Two circuit boards in a small drone stand one above the other on four M1.4 screws. Rotor vibration, around 350 Hz in hover, upsets the motion sensor on one of them. One mount, used eight times per aircraft, should carry each board at each screw.
- The boards are 0.8 mm thick, with 3.0 mm holes.
- From the face that a mount stands on, the board's underside must lie at 2.7 mm and the mount's top at 5.2 mm when the screws are tight. The next mount, or the canopy's foot, rests on that top.
- The boards' edges come as near as 2.25 mm to a hole's centre.
- The mounts must stay in the boards while these are handled.
- Yearly quantity: 24,000.

Silicone is soft, stays so in the cold and strips easily from a mould, so it suits a grooved mount compression moulded by the thousand.

A groove 0.8 mm wide takes the board. Its neck is 3.1 mm, 0.1 mm over the hole, so the board cannot rattle. Flanges 4.2 mm across overlap the hole's edge by 0.6 mm all round, which keeps the mount in place, and stay 0.15 mm inside the boards' edges. They are small enough to be squeezed through the hole by hand.

The free height is 5.5 mm. Tightening the screws takes up 0.3 mm, which keeps the column in contact. Nothing hard stops them there, so each screw, with its 0.3 mm pitch, is turned just two turns past first contact: 0.6 mm over its two mounts. The 1.5 mm bore clears the screw and leaves 0.8 mm of rubber between it and the board. Rounded outer edges help the mount through. How much vibration it removes is to be tested, but in hover it will not shield the sensor. Four feet of 12.1 mm² section, 2.7 mm high, in silicone of 40 Shore A (about 1.7 MPa) make a spring of 30 N/mm. A board taken at 3 g with its parts resonates on it at about 500 Hz, and is isolated only above some 700 Hz; at 350 Hz the vibration arrives nearly doubled. Silicone of 20 Shore A (about 0.7 MPa) brings the resonance to about 325 Hz, which is no better. The mounts are therefore made in 40 Shore A, whose resonance lies clear of hover, and the designer of the sensor's board is asked for a software filter that follows each rotor's speed, from idle to full throttle, and takes that frequency out of the signal.

The part in FreeCAD (millimetres):

```python
"""Damper."""

import FreeCAD as App
import Part
from FreeCAD import Vector

SCREW_CLEAR = 1.5
BOARD_T, BOARD_HOLE = 0.8, 3
DAMPER_D, DAMPER_FOOT, DAMPER_CAP = 4.2, 2.7, 1.7
DAMPER_H = DAMPER_FOOT + BOARD_T + DAMPER_CAP
DAMPER_SQUEEZE, DAMPER_GRIP = 0.3, 0.1  # free height over fitted, neck over the board's hole


def make_damper():
    """At its free height, 0.15 past the fitted one at each end; z = 0 is the face it stands on once the screws draw it down."""
    bore, neck, rim, edge = SCREW_CLEAR / 2, (BOARD_HOLE + DAMPER_GRIP) / 2, DAMPER_D / 2, 0.3
    low, high = -DAMPER_SQUEEZE / 2, DAMPER_H + DAMPER_SQUEEZE / 2
    cap_z = DAMPER_FOOT + BOARD_T
    damper = Part.makeCylinder(rim, DAMPER_FOOT - low, Vector(0, 0, low)).multiFuse([
        Part.makeCylinder(neck, BOARD_T, Vector(0, 0, DAMPER_FOOT)),
        Part.makeCylinder(rim, high - cap_z, Vector(0, 0, cap_z)),
    ])
    damper = damper.cut(Part.makeCylinder(bore, high - low + 2, Vector(0, 0, low - 1))).removeSplitter()
    rims = [e for e in damper.Edges if e.BoundBox.XMax > neck + 0.1 and not 0.1 < e.CenterOfMass.z < DAMPER_H - 0.1]
    return damper.makeFillet(edge, rims)


result = make_damper()
Part.show(result)
```
